- Needed: 600,000 a year, two in each contactor.
- Job: the moving link of an auxiliary contact. It joins two fixed contacts and carries 10 A continuously, in a closed indoor cabinet.
- Datum: the axis of its contact spring.
- Contacts: a silver-nickel tip, 3 mm across and 0.5 mm thick, sits 6.5 mm to each side of the axis, on the face away from the spring.
- Spring: 3.2 mm outside, 2.6 mm inside. It presses on the middle with up to 1.6 N and must stay centred.
- Carrier: a sliding plastic bar, 6 mm thick, with a window through it. The window is 3.8 mm wide for the first 2.7 mm from the bridge's seat, then 5 mm wide. The bridge goes in through the wide part and must not slip out lengthwise afterwards.
- Motion: the contact opens 3.5 mm; when closed, the bridge stands 1.5 mm off its seat.
- Room: 5.6 x 18.2 mm.

Ten amps over a short path does not need copper. Taking the neck's section over the 13 mm between tips, brass has 6.2 x 10⁻⁵ Ω·mm x 13 / 2.72 = 0.3 mΩ, which loses 0.03 W. Brass also takes resistance-welded tips more easily, because it conducts less heat and current away from the weld.

The bridge is a flat blank, 17 x 4.6 x 0.8 mm, stamped and tumbled. Its neck is 3.4 mm wide and 6.5 mm long. It drops into the narrow part of the window, where the 4.6 mm arms cannot follow, so the bridge stays in the bar with 0.25 mm of play at each end. Lifted 1.5 mm, it is still 0.4 mm inside the narrow part.

A peg, 2 mm across and 0.4 mm high, is half-sheared from the neck and centres the spring without another piece. Counting only the 1.4 mm of metal beside the peg, bending is 0.8 N x 6.5 mm / 0.149 mm³ = 35 N/mm², which is low for brass.

The model, in CadQuery:

```python
"""Aux bridge."""

import cadquery as cq

PLAY = 0.25
AUX_ARM = 4.6
AUX_NECK = 3.4
AUX_BRIDGE_T = 0.8
AUX_TIP_D = 3
AUX_TIP_Y = 6.5
BAR = 6
AUX_PEG = (2, 0.4)


def bridge_outline(arm, neck, tip_y, tip_d):
    end, shoulder = tip_y + tip_d / 2 + 0.5, BAR / 2 + PLAY
    quarter = [(neck / 2, shoulder), (arm / 2, shoulder), (arm / 2, end)]
    half = [(x, -y) for x, y in reversed(quarter)] + quarter
    return half + [(-x, y) for x, y in reversed(half)]


CORNER_R = 0.25
AUX_BRIDGE = bridge_outline(AUX_ARM, AUX_NECK, AUX_TIP_Y, AUX_TIP_D)


def bridge(outline, thickness, peg_d, peg_h):
    """The tips go underneath; a half-sheared peg on top centres the spring."""
    blank = (
        cq.Workplane("XY")
        .polyline(outline)
        .close()
        .extrude(thickness)
        .edges("|Z")
        .fillet(CORNER_R)
    )
    peg = cq.Workplane("XY").circle(peg_d / 2).extrude(thickness + peg_h)
    recess = cq.Workplane("XY").circle(peg_d / 2).extrude(peg_h)
    return blank.union(peg).cut(recess)


result = bridge(AUX_BRIDGE, AUX_BRIDGE_T, *AUX_PEG)
```
